A valve's opening point is set by a hexagonal cap nut, 16 mm across flats, on a threaded tube. The valve's whole stroke is 29 degrees of that nut, so the setting has to be locked firmly. Design the piece that locks it, 1,500 a year.

Heights below the cap nut's lower face:
- tube thread M13 × 0.5, reaching down 6.6 mm;
- top edge of a nearby bracket at 5.4 mm, which a spanner must pass over;
- the cap nut carries about 290 N along the axis.

The lock must be released and reset with thin spanners while the valve runs, and it goes on from the tube's top before the cap nut. Dry air, 5 to 50 °C.

Jamming a second nut against the first locks it at any angle, which a setting this fine needs; a pin or tab would only offer steps.

It is 4 mm high. That gives 8 pitches of thread, keeps the nut 1.4 mm above the bracket's edge, and leaves 2.6 mm of tube thread below for backing it off. The hexagon is 16 mm across flats, so one spanner size fits both nuts, and 1.5 mm of wall remains outside the thread at the flats.

Hexagon bar in 303 already has its flats: slugs are sawn off, then faced, bored and threaded on the lathe. Both ends have 30 degree chamfers on the corners, starting just inside the flats, so either face can go up.

The part in FreeCAD (millimetres):

```python
"""Lock nut."""

from math import cos, pi, radians, sin, tan

import FreeCAD as App
import Part
from FreeCAD import Vector

EDGE = 0.2
TUBE_THREAD = 13
NUT_AF = 16
LOCK_L = 4


def section(*points):
    corners = [Vector(x, 0, z) for x, z in points]
    return Part.Face(Part.makePolygon(corners + corners[:1]))


def hexagon(across, length):
    """Hexagonal bar with a corner on +x."""
    radius = across / 2 / cos(pi / 6)
    corners = [Vector(radius * cos(i * pi / 3), radius * sin(i * pi / 3), 0) for i in range(6)]
    return Part.Face(Part.makePolygon(corners + corners[:1])).extrude(Vector(0, 0, length))


def nut_chamfer(across):
    """Diameter and depth at both ends of the 30 degree chamfer on a hexagon's corners."""
    return [(across - 2 * EDGE + 2 * run, run * tan(radians(30))) for run in (0, 1.6)]


def nut_blank(across, length):
    corner = [(d / 2, z) for d, z in nut_chamfer(across)]
    profile = section((0, 0), *corner, *[(r, length - z) for r, z in corner[::-1]], (0, length))
    turned = profile.revolve(Vector(0, 0, 0), Vector(0, 0, 1), 360)
    return hexagon(across, length).common(turned)


nut = nut_blank(NUT_AF, LOCK_L)
nut = nut.cut(Part.makeCylinder(TUBE_THREAD / 2, LOCK_L))

result = nut
Part.show(result)
```
